In a two-jaw air gripper, this lever swings 9.25° outward and 1.75° inward from parallel. Sizes run from its pivot, 3.5 mm off the gripper's axis. A 2.02 × 12 mm hardened pin must turn with the lever, in plastic cheeks 5.98 mm apart. A roller, 5.5 mm across and 2.85 mm wide on a loose 2.97 mm pin, sits 7.4 mm behind and 0.7 mm outward, and takes 83 N from a wedge. Behind the pivot everything swings inside a 15.6 mm bore on the gripper's axis. The bore's rim, widened to 17.4 mm, lies 2.5 mm ahead of the pivot, and the lever must clear it too. A 2.3 mm coil spring between the two levers acts 2.9 mm ahead, and is 4.2 to 5.4 mm long in use. Customers' fingers fix with two M3 screws, 6.5 and 12.9 mm ahead, the farther one 3 mm from the end, on a flat of at least 10 mm. The grip moment is 0.43 N m, and a snag pulls with 20 N. It gets wiped with cleaner. Make 4,000 a year.

Finger screws come and go, so the threads matter more than the bending. At the fork's floor, the roller's 83 N at a lever of 3.1 mm bends two cheeks of 1.45 × 5 mm with about 21 MPa. I mill the lever from 420 stainless bar bought hardened and tempered: the threads are tough, and the bores can be reamed with no later distortion.

It is 5.9 mm wide, for 0.08 mm of play between the cheeks. The finger block is 12 mm long and 8.5 mm thick, threaded right through. Its inner face lies 3 mm from the pivot, which leaves 1 mm between parallel levers and lets them swing past parallel.

The pivot bore is 2 mm, tight on the pin over its middle 3 mm and relieved to 2.4 mm on both sides. The tail is a fork with a 3 mm slot and a 3 mm cross bore for the roller's pin. Its end radius of 2.5 mm keeps the roller 0.25 mm proud. A pocket 2.6 mm wide and 1.7 mm deep seats the spring.

CAD program (FreeCAD, mm):

```python
"""Jaw."""

import math

import FreeCAD as App
import Part
from FreeCAD import Vector

THREAD_D = 3
THREAD_SINK_D = 3.1
JAW_W = 5.9
JAW_IN = 3
JAW_OUT = 5.5
JAW_REACH = 15.9
JAW_BLOCK_L = 12
FINGER_HOLE_END = 3
FINGER_HOLE_PITCH = 6.4
FINGER_HOLES_Z = [FINGER_HOLE_END - JAW_REACH + k * FINGER_HOLE_PITCH for k in range(2)]
TAIL_X, TAIL_Z = 0.7, 7.4  # the roller's centre
TAIL_R = 2.5
HEEL_Z = 1.3  # where the inner face slopes back to the tail
HEEL_ANGLE = 45
NECK_R = 1.3
FORK_W = 3
FORK_FLOOR = 4.3
POCKET_D, POCKET_DEPTH, POCKET_Z = 2.6, 1.7, -2.9  # seat of the jaw spring
HOLE_LEAD = 0.3
PIVOT_BORE_D = 2  # in the jaw, reamed H7, with 1.5 d to both flanks
PIVOT_FIT_L, PIVOT_RELIEF_D = 3, 2.4  # only the bore's middle is tight, so the cheek behind it bears the pressing
ROLLER_BORE_D = 3


def slope(angle):
    return math.tan(math.radians(angle))


def corner_arc(before, corner, after, radius):
    """The arc that rounds a corner between its two neighbours."""
    u = (before - corner).normalize()
    v = (after - corner).normalize()
    half = u.getAngle(v) / 2
    reach = radius / math.tan(half)
    middle = corner + (u + v).normalize() * (radius / math.sin(half) - radius)
    return Part.Arc(corner + u * reach, middle, corner + v * reach)


def jaw_outline(radius=NECK_R):
    """A jaw from the side: finger block, hub and tail."""
    step, back, front = JAW_BLOCK_L - JAW_REACH, TAIL_X + TAIL_R, TAIL_X - TAIL_R
    y = -JAW_W / 2
    tail_front = Vector(front, y, TAIL_Z)
    throat = Vector(front, y, HEEL_Z + (JAW_IN + front) * slope(HEEL_ANGLE))
    heel = Vector(-JAW_IN, y, HEEL_Z)
    tip_in = Vector(-JAW_IN, y, -JAW_REACH)
    tip_out = Vector(JAW_OUT, y, -JAW_REACH)
    shoulder = Vector(JAW_OUT, y, step)
    neck = Vector(back, y, step)
    tail_back = Vector(back, y, TAIL_Z)

    throat_arc = corner_arc(tail_front, throat, heel, radius)
    heel_arc = corner_arc(throat, heel, tip_in, radius)
    neck_arc = corner_arc(shoulder, neck, tail_back, radius)
    curves = [
        Part.LineSegment(tail_front, throat_arc.StartPoint),
        throat_arc,
        Part.LineSegment(throat_arc.EndPoint, heel_arc.StartPoint),
        heel_arc,
        Part.LineSegment(heel_arc.EndPoint, tip_in),
        Part.LineSegment(tip_in, tip_out),
        Part.LineSegment(tip_out, shoulder),
        Part.LineSegment(shoulder, neck_arc.StartPoint),
        neck_arc,
        Part.LineSegment(neck_arc.EndPoint, tail_back),
        Part.Arc(tail_back, Vector(TAIL_X, y, TAIL_Z + TAIL_R), tail_front),
    ]
    return Part.Face(Part.Wire([c.toShape() for c in curves]))


def lead_in(d, sink_d, point, direction):
    """A 90 degree countersink that narrows from sink_d to d along the direction."""
    return Part.makeCone(sink_d / 2, d / 2, (sink_d - d) / 2, point, direction)


jaw = jaw_outline().extrude(Vector(0, JAW_W, 0))

# Fork for the roller
jaw = jaw.cut(Part.makeBox(2 * JAW_OUT, FORK_W, TAIL_Z, Vector(-JAW_OUT, -FORK_W / 2, FORK_FLOOR)))

# Pivot bore with its reliefs, and the roller pin's seat, with a lead-in on both sides
along_y = Vector(0, 1, 0)
jaw = jaw.cut(Part.makeCylinder(PIVOT_BORE_D / 2, JAW_W, Vector(0, -JAW_W / 2, 0), along_y))
jaw = jaw.cut(Part.makeCylinder(ROLLER_BORE_D / 2, JAW_W, Vector(TAIL_X, -JAW_W / 2, TAIL_Z), along_y))
for side in (1, -1):
    inward = Vector(0, -side, 0)
    pivot = Vector(0, side * JAW_W / 2, 0)
    roller = Vector(TAIL_X, side * JAW_W / 2, TAIL_Z)
    jaw = jaw.cut(Part.makeCylinder(PIVOT_RELIEF_D / 2, (JAW_W - PIVOT_FIT_L) / 2, pivot, inward))
    jaw = jaw.cut(lead_in(PIVOT_RELIEF_D, PIVOT_RELIEF_D + 2 * HOLE_LEAD, pivot, inward))
    jaw = jaw.cut(lead_in(ROLLER_BORE_D, ROLLER_BORE_D + 2 * HOLE_LEAD, roller, inward))

# Finger threads, right through
along_x = Vector(1, 0, 0)
for z in FINGER_HOLES_Z:
    jaw = jaw.cut(Part.makeCylinder(THREAD_D / 2, JAW_IN + JAW_OUT, Vector(-JAW_IN, 0, z), along_x))
    for x, side in ((JAW_OUT, 1), (-JAW_IN, -1)):
        jaw = jaw.cut(lead_in(THREAD_D, THREAD_SINK_D, Vector(x, 0, z), Vector(-side, 0, 0)))

# Spring pocket
pocket = Vector(-JAW_IN, 0, POCKET_Z)
jaw = jaw.cut(Part.makeCylinder(POCKET_D / 2, POCKET_DEPTH, pocket, along_x))
jaw = jaw.cut(lead_in(POCKET_D, POCKET_D + 2 * HOLE_LEAD, pocket, along_x))

result = jaw.removeSplitter()
Part.show(result)
```
